Holds the liquid over an ultrasonic head that turns oxidising disinfectant into mist; 1,200 a year. From the centre of its underside, a shelf lies 7 mm below, with holes for 3.5 mm tapping screws at (±50, ±34), and a tank's roof 18 mm below. The head, 140 x 76 x 20, stands on the tray's floor, with M3 ears 10 mm above it at x ±78, and needs 27 mm of liquid over it. A pump feeds 0.5 L/min without stopping; the surplus returns to the tank through a 16 mm lip seal at (96, 24). Feed and drain hoses, 7 mm bore, arrive from the front at x -2 and 74, 9 mm up. A lid with a soft gasket is screwed on by M3 at (±90, ±58), (±30, ±58) and (±128, 0), and comes off for cleaning. Pillars of 10 mm stand at (±132, ±50).

Polypropylene stands up to the disinfectant, and moulding puts every fitting into one leak-free piece. The walls are 2.4 mm with 1 degree of draft.

The dish is 242 x 102 mm and 75 high outside. A standpipe moulded into the floor sets the level with no sensor: its lip is 49.4 mm up, which is the floor, the head and 27 mm of liquid. Whatever the pump brings beyond that falls down its bore, which is 11.6 mm at the narrowest. Below the floor the pipe runs on through the seal into the tank, with a tapered end to find it.

A flange 12 mm wide carries the gasket inside the ten screws and just clears the pillars. The lid comes off often and the head may need changing, so their bosses take heat-set M3 inserts. The feet are screwed once and have plain pilot holes. Side cores form the two hose spigots.

The model, in FreeCAD:

```python
"""Mist tray."""

import math
import FreeCAD as App
import Part
from FreeCAD import Vector

DRAFT = 0.6
SLOPE = math.tan(math.radians(DRAFT))
DECK_Z = 270
DECK_T = 4
DECK_TOP = DECK_Z + DECK_T
ROOF_GAP = 8
TANK_Z = DECK_TOP + 7
TANK_H = 255
TANK_TOP = TANK_Z + TANK_H
SHELF_Z = TANK_TOP + ROOF_GAP
SHELF_T = 3
SHELF_TOP = SHELF_Z + SHELF_T
TRAY_Z, TRAY_H, TRAY_L, TRAY_W, TRAY_R, TRAY_WALL, TRAY_FLANGE = SHELF_TOP + 7, 75, 242, 102, 25, 2.4, 12
TRAY_FEET = [(x, y) for x in (50, -50) for y in (-34, 34)]
LID_SPOTS = [(x, y) for x in (-90, -30, 30, 90) for y in (-58, 58)] + [(-128, 0), (128, 0)]
MISTER, MISTER_EAR_X, MISTER_BOSS_H, LIQUID_OVER = (140, 76, 20), 78, 10, 27
INSERT_D, INSERT_L = 4, 6
OVERFLOW, OVERFLOW_D = (96, 24), 16
PORT_Z = TRAY_Z + 9
BARB_D = 7
PUMP_X = -10
VALVE_X = 66
BARB_X = 8
UP = Vector(0, 0, 1)
DOWN = Vector(0, 0, -1)
FRONT = Vector(0, -1, 0)
SIDES = (1, -1)
PILOT_D = 2.7


def plate(width, height, radius, z):
    """The wire of a rounded rectangle at height z."""
    x, y = width / 2 - radius, height / 2 - radius
    centres = [(x, y), (-x, y), (-x, -y), (x, -y)]
    arcs = [Part.makeCircle(radius, Vector(u, v, z), UP, 90 * i, 90 * i + 90) for i, (u, v) in enumerate(centres)]
    edges = []
    for arc, following in zip(arcs, arcs[1:] + arcs[:1]):
        edges += [arc, Part.makeLine(arc.Vertexes[-1].Point, following.Vertexes[0].Point)]
    return Part.Wire(edges)


def boss(d, height, places, way, hole=0.0, depth=0.0):
    """Drafted bosses that rise from their places, with a blind pilot hole in each if hole gives its diameter."""
    bosses = []
    for p in places:
        shape = Part.makeCone(d / 2 + height * SLOPE * 2, d / 2, height, p, way)
        if hole:
            shape = shape.cut(Part.makeCone(hole / 2, hole / 2 - depth * SLOPE, depth, p + way * height, way * -1))
        bosses.append(shape)
    return bosses


def tray_plan(grow, z):
    return plate(TRAY_L + 2 * grow, TRAY_W + 2 * grow, TRAY_R + grow, z)


def tray_body(inset):
    shrink = (TRAY_H - inset) * math.tan(math.radians(1))
    body = Part.makeLoft([tray_plan(-inset - shrink, inset), tray_plan(-inset, TRAY_H)], True, True)
    return body.makeFillet(3.6 - inset, [e for e in body.Edges if e.CenterOfMass.z < inset + 0.01])


LID_BOSSES = [Vector(x, y, TRAY_H - TRAY_WALL) for x, y in LID_SPOTS]
HEAD_BOSSES = [Vector(t * MISTER_EAR_X, 0, TRAY_WALL) for t in SIDES]
TRAY_PORTS = [Vector(x + BARB_X, 2.5 - TRAY_W / 2, PORT_Z - TRAY_Z) for x in (PUMP_X, VALVE_X)]


def insert_holes():
    """For the heat-set inserts that the lid and the mist head are screwed to."""
    holes = [Part.makeCylinder(INSERT_D / 2, INSERT_L + 1.5, Vector(x, y, TRAY_H), DOWN) for x, y in LID_SPOTS]
    holes += [Part.makeCylinder(INSERT_D / 2, MISTER_BOSS_H, p) for p in HEAD_BOSSES]
    return holes


level, foot = TRAY_WALL + MISTER[2] + LIQUID_OVER, TRAY_Z - SHELF_TOP
flange = Part.Face(tray_plan(TRAY_FLANGE, TRAY_H)).extrude(DOWN * TRAY_WALL)
spigots = boss(BARB_D - 0.1, 13.5, TRAY_PORTS, FRONT)  # feed and drain spigots for 7 mm hose
tray = tray_body(0).fuse([flange] + spigots)
bores = [Part.makeCone(2.2, 2, 16, p + FRONT * 13.5, FRONT * -1) for p in TRAY_PORTS]
tray = tray.cut([tray_body(TRAY_WALL)] + bores).removeSplitter()

tray = tray.fuse(boss(2 * INSERT_D, INSERT_L + 1, LID_BOSSES, DOWN) + boss(2 * INSERT_D, MISTER_BOSS_H, HEAD_BOSSES, UP))
tray = tray.cut(insert_holes())
tray = tray.fuse(boss(7.5, foot, [Vector(x, y, 0) for x, y in TRAY_FEET], DOWN, PILOT_D + 0.1, foot))

r, low = OVERFLOW_D / 2, TANK_TOP - 13 - TRAY_Z  # the standpipe sets the depth over the discs and returns the rest to the tank
section = [(r - 1.1, low), (r - 0.1, low + 4), (r + 0.2, 0), (r + 0.2, TRAY_WALL), (r - 0.35, level), (r - 1.65, level), (r - 2.2, 1), (r - 1.9, low)]
profile = Part.Face(Part.makePolygon([Vector(u, 0, v) for u, v in section + section[:1]]))
standpipe = profile.revolve(Vector(0, 0, 0), UP, 360).translated(Vector(*OVERFLOW, 0))
tray = tray.cut(Part.makeCylinder(r - 1, 10, Vector(*OVERFLOW, -5)))
tray = tray.fuse(standpipe).removeSplitter()

result = tray
Part.show(result)
```
